In a pool vacuum, 70 litres of water a minute rise through a flat screen that must hold back grains of 0.2 mm, with up to 0.065 bar across it. The filter medium lies on the underside of a moulded PP frame whose open field measures 251.4 x 219.4 mm outside, with corners of 92.7 mm, round a closed middle of 158 x 140 mm; lips on the frame limit the medium to 263.4 x 231.4 mm outside and to clear 146 x 128 mm inside. Two 3 mm air passages cross it 100 mm to each side of the centre, and stand up to 1.6 mm further out while the frame is hot from its mould; 30,000 are needed a year, for chlorinated water.

Polyester cloth with 0.15 mm openings stops the 0.2 mm grain and withstands pool water. It is 0.3 mm thick, and lies flat in the mould's parting while the frame is moulded onto it, so it needs no glue or clips.

The blank is 261.4 x 229.4 mm, with a hole of 150 x 132 mm. By the cooled frame's sizes that is 5 mm of cloth to hold along the outer edge and 4 mm along the inner one, 1 mm and 2 mm clear of the lips. But the frame takes hold of the cloth in the mould, where it is up to 1.6% larger, and its open field reaches about 2 mm further out. So it holds about 3 mm of cloth along the outer edge and at least 4 mm along the inner one, and the cloth stays at least 1 mm clear of the outer lip and 0.5 mm clear of the inner one, where the corners come closest.

Pins in the mould form the two air passages. They stand further apart than in the cooled frame, so the cloth has slots of 8 x 4 mm for them, long in the direction of the shrinkage. A steel-rule die cuts outline, hole and slots from the roll in one stroke.

The model, in build123d:

```python
"""Filter mesh. Polyester cloth with 0.15 mm openings."""

from build123d import *

TUB_L = 269.4
TUB_W = 237.4
TUB_R = 101.7
MESH_T = 0.3
BLEEDS = [(-100, 0), (100, 0)]
BLEED_SLOT = (8, 4)  # in the mesh: the mould's pins stand further apart by the frame's shrinkage
CORE_L = 126
CORE_W = 108
CORE_R = 9
MESH_SIZE, MESH_HOLE = (TUB_L - 8, TUB_W - 8, TUB_R - 4), (CORE_L + 24, CORE_W + 24, CORE_R + 12)

with BuildPart() as mesh:
    with BuildSketch():
        RectangleRounded(*MESH_SIZE)
        RectangleRounded(*MESH_HOLE, mode=Mode.SUBTRACT)
        with Locations(*BLEEDS):
            SlotOverall(*BLEED_SLOT, mode=Mode.SUBTRACT)
    extrude(amount=MESH_T)

result = mesh.part
```
